The last intermediate gear of a micro servo turns on a fixed 1.2 mm steel pin and carries 67 mN m at stall, with 46 N on the teeth that drive the output. Both neighbours are greased PA6-GF30 gears of module 0.35 mm and 20° on one axis 6.0 mm away: from this part's lowest face, an 8-tooth pinion shifted 0.45 module drives it 3.25:1 up to 1.87 mm, and it drives a 26-tooth wheel 3.25:1 from 1.95 to 5.95 mm. It rests on a gear at -0.02 mm, a wheel passes below at -0.4 mm, a fixed collar stops it at 6.15 mm, and the room round it is 10.2 mm across, narrowing to 4.1 mm above 3.05 mm; make 200,000 a year.

The narrow upper room and the 3.25:1 ratios settle the form: a 26-tooth wheel, 9.55 mm over its tips and 1.7 mm thick, under a long 8-tooth pinion 3.71 mm across. The wheel stops 0.25 mm below the output wheel. The pinion runs on to 6.05 mm, so it covers the mating face and leaves 0.1 mm of float.

PBT-GF30 is chosen for its strength, though 46 N on small teeth needs a stall test, and it makes an unlike pair with both PA6-GF30 neighbours. A shift of 0.4 module keeps a 0.53 mm rim round the 1.25 mm bore.

In a glass-filled moulding the weld lines are weak, so the gates are placed by the pinion's teeth. Four gates stand in line with every other tooth, and the flows meet in the middle of the teeth between, away from the roots. They lie in dimples 0.3 mm deep, clear of the wheel that passes below.

The part in CadQuery (millimetres):

```python
"""Third gear."""

import math
import cadquery as cq

BORE_LEAD_IN = 0.1  # at the mouths of bearings and pilots


class Mesh:
    def __init__(self, module, pinion, wheel, centres, shift, pinion_addendum, wheel_addendum, face):
        self.module = module
        self.pinion = pinion
        self.wheel = wheel
        self.centres = centres
        self.shift = shift
        self.pinion_addendum = pinion_addendum
        self.wheel_addendum = wheel_addendum
        self.face = face


AXLE_CENTRES = 6.0
MESH_1 = Mesh(0.19, 9, 50, 5.6, 0.55, 0.85, 1.0, 0.7)  # motor pinion to first gear
MESH_2 = Mesh(0.2, 11, 49, AXLE_CENTRES, 0.7, 0.85, 1.15, 1.3)  # first to second gear
MESH_3 = Mesh(0.35, 8, 26, AXLE_CENTRES, 0.45, 0.9, 0.95, 1.7)  # second to third gear
MESH_4 = Mesh(0.35, 8, 26, AXLE_CENTRES, 0.4, 0.9, 0.9, 4.0)  # third gear to output
PRESSURE_ANGLE = 20
TIP_CLEARANCE = 0.2  # modules
PINION_ROOT_ROUND = 0.25  # modules from the root to where its round runs into the flank
WHEEL_ROOT_ROUND = 0.55  # likewise: a full round, which leaves no corner at the tooth's foot
BACKLASH = 0.1  # modules, shared by the two gears
WHEEL_GAPS = (0.35, 0.4, 0.25)  # between wheels that overlap, each more than their floats and tilts take up
GEAR_1_Z = 15.9
GEAR_2_Z = GEAR_1_Z + MESH_1.face + WHEEL_GAPS[0]
GEAR_3_Z = GEAR_2_Z + MESH_2.face + WHEEL_GAPS[1]
OUTPUT_Z = GEAR_3_Z + MESH_3.face + WHEEL_GAPS[2]
THRUST_H = 0.1  # shoulder on the output wheel
STACK_TOP = OUTPUT_Z + MESH_4.face + THRUST_H
THIRD_GATES = MESH_4.pinion // 2  # in line with every other tooth of the pinion, so that the weld lines miss its roots
GATE_CIRCLE_R = 3.3
GATE_DIMPLE = (1.0, 0.3)  # across and deep: it sinks the gate's pip where a wheel runs over another
RUN_PLAY = 0.05  # of the bores on the ground pins, on the diameter
PIN_D = 1.2


def polar(radius, angle):
    return radius * math.cos(angle), radius * math.sin(angle)


def wheel_shift(mesh):
    return mesh.centres / mesh.module - (mesh.pinion + mesh.wheel) / 2 - mesh.shift


def teeth(module, count, shift, addendum, mate_addendum, root_round, first, z):
    """An involute outline with round roots at height z, with a tooth at `first` degrees."""
    alpha = math.radians(PRESSURE_ANGLE)
    base = module * count / 2 * math.cos(alpha)
    root = module * (count / 2 + shift - mate_addendum - TIP_CLEARANCE)
    tip = module * (count / 2 + shift + addendum)
    half = (math.pi / 2 + 2 * shift * math.tan(alpha) - BACKLASH / 2) / count + math.tan(alpha) - alpha
    start, end = (math.sqrt(max(r / base, 1) ** 2 - 1) for r in (root + root_round * module, tip))
    rolls = [start + (end - start) * f for f in (0, 0.4, 0.62, 0.82, 1)]
    flank = [(base * math.hypot(1, t), half - t + math.atan(t)) for t in rolls]
    (foot_r, foot), step = flank[0], 2 * math.pi / count
    outline = cq.Workplane("XY", origin=(0, 0, z)).moveTo(*polar(foot_r, math.radians(first) - foot))
    for k in range(count):
        mid = math.radians(first) + k * step
        rise, fall = ([polar(r, mid + side * a) for r, a in flank] for side in (-1, 1))
        outline = (
            outline.spline(rise[1:], includeCurrent=True)
            .threePointArc(polar(tip, mid), fall[-1])
            .spline(fall[-2::-1], includeCurrent=True)
            .threePointArc(polar(root, mid + step / 2), polar(foot_r, mid + step - foot))
        )
    return outline.close()


def pinion_teeth(mesh, toward, z=0):
    """A tooth points toward the mating wheel."""
    return teeth(mesh.module, mesh.pinion, mesh.shift, mesh.pinion_addendum, mesh.wheel_addendum, PINION_ROOT_ROUND, toward, z)


def wheel_teeth(mesh, toward, z=0):
    """A gap points toward the mating pinion."""
    return teeth(mesh.module, mesh.wheel, wheel_shift(mesh), mesh.wheel_addendum, mesh.pinion_addendum, WHEEL_ROOT_ROUND,
                 toward + 180 / mesh.wheel, z)


def compound_gear(driven, wheel_toward, driving, pinion_toward, height):
    """A wheel with a pinion on top that spins on a pin. Origin: the wheel's underside."""
    wheel = wheel_teeth(driven, wheel_toward).extrude(driven.face)
    pinion = pinion_teeth(driving, pinion_toward, driven.face).extrude(height - driven.face)
    bore = cq.Workplane("XY").circle((PIN_D + RUN_PLAY) / 2).extrude(height)
    return wheel.union(pinion).cut(bore)


def gate_dimples(count):
    across, deep = GATE_DIMPLE
    dimple = cq.Solid.makeCone(across / 2, across / 2 - deep / 3, deep)
    return cq.Workplane("XY").polarArray(GATE_CIRCLE_R, 0, 360, count).eachpoint(lambda loc: dimple.moved(loc))


result = (
    compound_gear(MESH_3, 180, MESH_4, 180, STACK_TOP - GEAR_3_Z)
    .faces("<Z")
    .edges(cq.selectors.NearestToPointSelector((0, 0, 0)))
    .chamfer(BORE_LEAD_IN)
    .cut(gate_dimples(THIRD_GATES))
)
```
